Design the part that takes a forearm joint's torque from its gear to the output housing, and that strain gauges can read on the way. Heights run inward from its outer face. The housing has an 80.4 mm bore with a shoulder at 3 mm, and twelve M2.5 screws on a 73.6 mm circle. The gear's cup, on its shim, sits at 9.3 mm, with a 13.2 mm bore and six M3 screws on an 18.6 mm circle; it must run true. A lip seal for 25 mm runs between 3.5 and 7.5 mm. A 10 mm tube turns with the part and passes through it; the tube's flange has a 13 mm spigot, 1.5 mm long, and three M2.5 screws, also on 18.6 mm. Torque is 12 N·m, 28 at peak and 70 in a crash. Yearly quantity: 1,200.

One piece serves as cover, gear hub, seal seat and torque sensor. It is turned from aluminium 7075-T6, whose strength suits thin, strained spokes. Only the hub is hard-anodised, for the seal, and the rest is masked: a layer of 0.025 mm adds about as much to a diameter, and rim and cup pilot have only 0.01 mm of play.

The disc is 3 mm thick. Four curved windows, 10 mm wide on a radius of 19.5 mm, leave four spokes that narrow to 5.9 mm. At 28 N·m each carries 28,000 / (4 × 19.5) = 359 N, or 20 MPa of mean shear, and 51 MPa in a crash. The gauges go on the spokes' flat outer face.

The 25 mm hub is the seal's running surface. Rim and cup pilot are turned in one chucking, each with 0.01 mm of play on the diameter, so the cup runs true to the housing. The bore is 11.2 mm, with a 13 mm recess 2 mm deep for the tube's flange.

Both sets of threads share one circle and overlap in depth. They are therefore set 30° apart, which leaves 2 mm of metal between them.

CAD program (CadQuery, mm):

```python
"""Roll sensor cover. Its outer face lies at z = -22, and the brief's heights run from there toward +z."""

import math
import cadquery as cq


class ROLL:
    ring_r = 42
    ring_screws = (36.8, 12)
    ring_end = -19
    end = -22
    end_screws = (9.3, 3)
    seal = (12.5, 16)
    floor = -12.5
    cup_screws = (9.3, 6)
    tube_r = 5


PILOT = 0.005
TUBE_GAP = 0.6
SHIM = 0.2
CLEARANCE = {2.5: 2.9, 3: 3.4, 4: 4.5, 6: 6.6, 8: 9}


def polar(r, angle):
    return (r * math.cos(math.radians(angle)), r * math.sin(math.radians(angle)))


def drill(screws, first, d, z0, z1):
    """Holes along z on a circle of (radius, count) screws."""
    r, count = screws
    return (
        cq.Workplane("XY", origin=(0, 0, z0))
        .polarArray(r, first, 360, count)
        .circle(d / 2)
        .extrude(z1 - z0)
    )


def sensor_cover_profile(s):
    """Its rim and the cup's pilot are turned in one chucking. Their play lets the cup stand up to 0.01 off the housing's axis."""
    bore, rim = s.tube_r + TUBE_GAP, s.ring_r - 1.8 - PILOT
    pilot = bore + 1 - PILOT
    seat, top = s.floor - SHIM, s.floor + 2
    return [
        (s.tube_r + 1.5, s.end),
        (rim - 0.3, s.end),
        (rim, s.end + 0.3),
        (rim, s.ring_end - 0.3),
        (rim - 0.3, s.ring_end),
        (s.seal[0], s.ring_end),
        (s.seal[0], seat - 0.5),
        (s.seal[0] - 0.5, seat),
        (pilot, seat),
        (pilot, top - 0.3),
        (pilot - 0.3, top),
        (bore, top),
        (bore, s.end + 2),
        (s.tube_r + 1.5, s.end + 2),
    ]


# four curved windows leave the sensor's spokes
class SPOKES:
    r = 19.5
    window = 10
    sweep = 42


s = ROLL

part = (
    cq.Workplane("XZ")
    .polyline(sensor_cover_profile(s))
    .close()
    .revolve(360, (0, 0, 0), (0, 1, 0))
)

inner, outer = SPOKES.r - SPOKES.window / 2, SPOKES.r + SPOKES.window / 2
for middle in range(45, 360, 90):
    start, stop = middle - SPOKES.sweep / 2, middle + SPOKES.sweep / 2
    window = (
        cq.Workplane("XY", origin=(0, 0, s.end))
        .moveTo(*polar(inner, start))
        .threePointArc(polar(inner, middle), polar(inner, stop))
        .tangentArcPoint(polar(outer, stop), relative=False)
        .threePointArc(polar(outer, middle), polar(outer, start))
        .tangentArcPoint(polar(inner, start), relative=False)
        .close()
        .extrude(s.ring_end - s.end)
    )
    part = part.cut(window)

part = (
    part
    .cut(drill(s.ring_screws, 180 / s.ring_screws[1], CLEARANCE[2.5], s.end, s.ring_end))
    .cut(drill(s.cup_screws, 0, 3, s.floor, s.floor - 6))
    .cut(drill(s.end_screws, 30, 2.5, s.end, s.end + 5.5))
)

result = part
```
